The driven wheels of a 0.36 kg laden toy car need a tyre that grips smooth floors and carpet, since the car steers by its two driven wheels pushing its other wheels sideways. It fits a rim 40.2 mm across and 21.5 mm wide, with a groove 38.4 mm across from 8.3 to 14.5 mm out from the rim's inner edge, and must stay on under 2.4 N of drive and a 34 N press. At 300 rpm it should give at least 0.7 m/s, and the car may be no more than 60 mm high; 40,000 a year.

Grip comes first, so I choose a soft TPE of 60 Shore A, which is injection moulded and stretches off its core.

For 0.7 m/s at 5 turns a second the radius must be at least 22.3 mm. I take 24.7, which gives 0.78 m/s and a wheel 49.4 mm high. The band under the tread is 4.2 mm thick.

No glue holds it. The bore is moulded 2% smaller than the rim, 39.4 mm against 40.2, and a bead inside drops into the groove, so the tyre can't walk off sideways. The bead's flanks slope, which helps it over the rim's edge and out of the mould.

The tread has 38 cross ribs, about 1.5 mm wide and 0.8 high, at a pitch of 4 mm. They run straight across, so the core and cavity part along the axis without slides. The tyre is 21 mm wide and lies within the rim's edges.

CAD program (CadQuery, mm):

```python
"""Rear tyre."""

import cadquery as cq

LEAD = 0.3
REAR_RIM_R = 20.1
REAR_WELL = (19.2, 8.3, 14.5)  # radius, from, to: the tyre's bead sits here
REAR_TYRE_R, REAR_TYRE_W, REAR_RIBS = 24.7, 21, 38
TREAD_W = 1.5
TREAD_H = 0.8
TYRE_FROM = 0.2
TYRE_STRETCH = 0.02  # the bore is moulded this share smaller than the rim


def tyre(radius, width, ribs, rim_r, bead_r, well_from, well_to):
    """A ribbed band, with a bead inside that sits in the rim's well."""
    bore, bead, root = rim_r * (1 - TYRE_STRETCH), bead_r * (1 - TYRE_STRETCH), radius - TREAD_H
    profile = (
        cq.Sketch()
        .circle(root)
        .parray(root, 0, 360, ribs)
        .trapezoid(TREAD_W + 0.5, 2 * TREAD_H, 80, angle=-90)
        .reset()
        .clean()
    )
    band = cq.Workplane("XY").workplane(offset=TYRE_FROM).placeSketch(profile).extrude(width)
    inside = (
        cq.Workplane("XZ")
        .polyline([
            (0, 0),
            (bore, 0),
            (bore, well_from - LEAD),
            (bead, well_from + LEAD),
            (bead, well_to - LEAD),
            (bore, well_to + LEAD),
            (bore, width + 1),
            (0, width + 1),
        ])
        .close()
        .revolve(360, (0, 0, 0), (0, 1, 0))
    )
    return band.cut(inside)


result = tyre(REAR_TYRE_R, REAR_TYRE_W, REAR_RIBS, REAR_RIM_R, *REAR_WELL)
```
